A gantry pulls itself along a fixed toothed belt. Two rollers guide the belt up to the motor's pulley and down again, and this is the roller.

- Belt: 10 mm wide, its smooth back on the roller. Its centreline is 15 mm from the mounting plate.
- Working diameter: 30 mm, set by the height of the belt.
- Second roller: same height, axis 36 mm away.
- Bearing: a sealed 608 (8 x 22 x 7), centred on the belt. It must stay put without glue and be replaceable.

The belt pulls with up to 100 N and wraps 118 degrees, which puts 170 N on the bearing. It turns at about 20 rpm, in foam dust, and nobody will oil it. We need 48 a year.

At 20 rpm and 170 N the load is light, and acetal runs quietly against the belt's back without oil. With 48 a year it is turned from rod. Track and bearing seat are cut in one chucking, so they run true to each other.

The track is 30 mm across and 11 wide for the 10 mm belt. Rims of 34 mm keep the belt on and still pass the neighbouring roller with 2 mm of air. Overall width is 15 mm.

The seat of 21.92 mm grips the 22 mm bearing lightly. A shoulder of 18.5 mm stops it on one side, and a groove for a standard 22 mm circlip holds it on the other, so the bearing can be changed. Even over the groove there are 3.5 mm of acetal.

The part in CadQuery (millimetres):

```python
"""Belt roller."""

import cadquery as cq

BEARING_608 = (8, 22, 7)
M8_AXLE = dict(bearing=BEARING_608, seat=21.92, shoulder=18.5, clip=23)
CLIP_GROOVE = 1.1
ROLLER_D, ROLLER_W, ROLLER_RIM, ROLLER_TRACK = 30, 15, 34, 11
LEAD_IN = 0.4


def half_section(*points):
    """The (radius, z) outline of a piece that is turned about z."""
    return cq.Workplane("XZ").polyline(points).close()


def turned(*points):
    return half_section(*points).revolve(360, (0, 0, 0), (0, 1, 0))


def bearing_seat(width, size=M8_AXLE):
    """The bore of a wheel, from its open side past the circlip's groove down to the shoulder."""
    floor, seat, clip, shoulder = -size["bearing"][2] / 2, size["seat"] / 2, size["clip"] / 2, size["shoulder"] / 2
    groove = [(seat, CLIP_GROOVE - floor), (clip, CLIP_GROOVE - floor), (clip, -floor), (seat, -floor)]
    return [(seat + LEAD_IN, width / 2), (seat, width / 2 - 1), *groove, (seat, floor), (shoulder, floor), (shoulder, -width / 2)]


def mirrored(flank):
    return flank + [(r, -z) for r, z in flank[::-1]]


flank = [(ROLLER_RIM / 2, -ROLLER_W / 2), (ROLLER_RIM / 2, -ROLLER_TRACK / 2), (ROLLER_D / 2, -ROLLER_TRACK / 2)]

result = turned(*mirrored(flank), *bearing_seat(ROLLER_W))
```
